Two small spur gears drive the tilt of a fire monitor. They run in grease in an open aluminium case, and this part closes it.

- Datum: the first gear's axis. The second lies 49.5 mm from it.
- The gear rooms are 59 mm and 50 mm across, round those two axes.
- The case's flat rim is 65 mm wide overall, with round ends centred on the two axes.
- Two M4 threads, 8 mm deep, lie 27 mm along the line of centres and 24 mm to either side of it.
- Gears and shaft ends stay below the rim. The lid must keep the gears from wandering off their shafts, but carries no other load.
- Spray from the monitor, frost and sun. It must come off for regreasing.
- 60 a year.

Nothing pushes on this lid except a drifting gear, so a flat sheet will do. I take 3 mm of 5052, which stays flat between two screws, resists spray and can be coated like the case.

Its outline repeats the rim: 65 mm wide and 114.5 mm long. Round the larger room that leaves a sealing face 3 mm wide. This is too narrow for a cut gasket, so the joint is closed with flange sealant, which also suits a lid that is opened only to regrease.

The two holes are 4.5 mm for M4 screws. They lie in the waist between the gear rooms, outside both, so no grease reaches the threads. The part is cut from sheet in one pass, with no bends and no machining.

The part in CadQuery (millimetres):

```python
"""Transfer lid."""

import cadquery as cq

TRANSFER_MODULE = 1.5
TRANSFER_TEETH = (36, 30)
TRANSFER_ANGLE = -65
TRANSFER_R = 32.5
TRANSFER_LID_T = 3

TRANSFER_CENTRES = TRANSFER_MODULE * sum(TRANSFER_TEETH) / 2
TRANSFER_SCREWS = [(27, y) for y in (-24, 24)]

lid = (
    cq.Workplane("XY")
    .center(TRANSFER_CENTRES / 2, 0)
    .slot2D(TRANSFER_CENTRES + 2 * TRANSFER_R, 2 * TRANSFER_R)
    .extrude(TRANSFER_LID_T)
    .faces(">Z")
    .workplane(origin=(0, 0, 0))
    .pushPoints(TRANSFER_SCREWS)
    .hole(4.5)
    .rotate((0, 0, 0), (0, 0, 1), TRANSFER_ANGLE)
)

result = lid
```
